- One of two electrodes on top of a robot mower: a wet film between them tells it that it rains.
- Datum: the outer face of its boss on the plastic lid; z up.
- The boss is 10 mm across, with a 3.2 mm hole through to the lid's inner face at z −6.
- Round the hole, a groove 6.7 mm across and 1.2 deep holds an O-ring 3 × 1.5.
- Inside, an M3 nut, 2.4 mm high, clamps a ring terminal.
- The other electrode stands 16 mm away.
- A few volts, hardly any current; rain, sun and grass sap for years; IP56.
- 100,000 a year, two to a mower.

This is a screw with a special head, so it is made like one: headed from stainless wire, with the M3 thread rolled. Type 304 stays bare and conductive in the rain, where a plating would wear through.

The head does two jobs. It is the electrode, and it is the lid of the O-ring's groove: at 8 mm across it covers the 6.7 mm groove and bears on plastic all round. The 1.5 mm cord is then squeezed to 1.2, by a fifth, however hard the nut is turned. The two heads stand 8 mm apart, for the water to bridge.

The head is only 1.2 mm high, with a rounded edge. Head, shank and hole are all round, so with a plain head nothing would keep the pin from spinning with its nut, and a rim with 0.4 mm of straight side gives pliers no grip. So a screwdriver slot runs right across the head's top, 0.8 mm wide and 0.6 deep; the 0.6 mm left below it still shuts the groove. The thread runs from 4 to 12 mm below the head, which covers the terminal and the nut with a few millimetres over.

The model, in CadQuery:

```python
"""Rain pin. M3; its head shuts the groove of an O-ring 3 x 1.5, and its nut clamps the lead's ring terminal."""

import cadquery as cq

RAIN_HEAD = (4, 1.2)
RAIN_THREAD = (-12, -4)
RAIN_SLOT = (0.8, 0.6)  # width and depth; a screwdriver holds the pin while its nut is turned

(r, high), (tip, end), (wide, deep) = RAIN_HEAD, RAIN_THREAD, RAIN_SLOT

pin = (
    cq.Workplane("XZ")
    .moveTo(0, tip)
    .lineTo(1.15, tip)
    .lineTo(1.5, tip + 0.4)
    .lineTo(1.5, end)
    .lineTo(1.34, end)
    .lineTo(1.34, end + 0.6)
    .lineTo(1.5, end + 0.7)
    .lineTo(1.5, 0)
    .lineTo(r, 0)
    .lineTo(r, high - 0.8)
    .tangentArcPoint((r - 0.8, high), relative=False)
    .lineTo(0, high)
    .close()
    .revolve(360, (0, 0), (0, 1))
)
slot = cq.Workplane("XY", origin=(0, 0, high)).box(2 * r + 1, wide, 2 * deep)

result = pin.cut(slot)
```
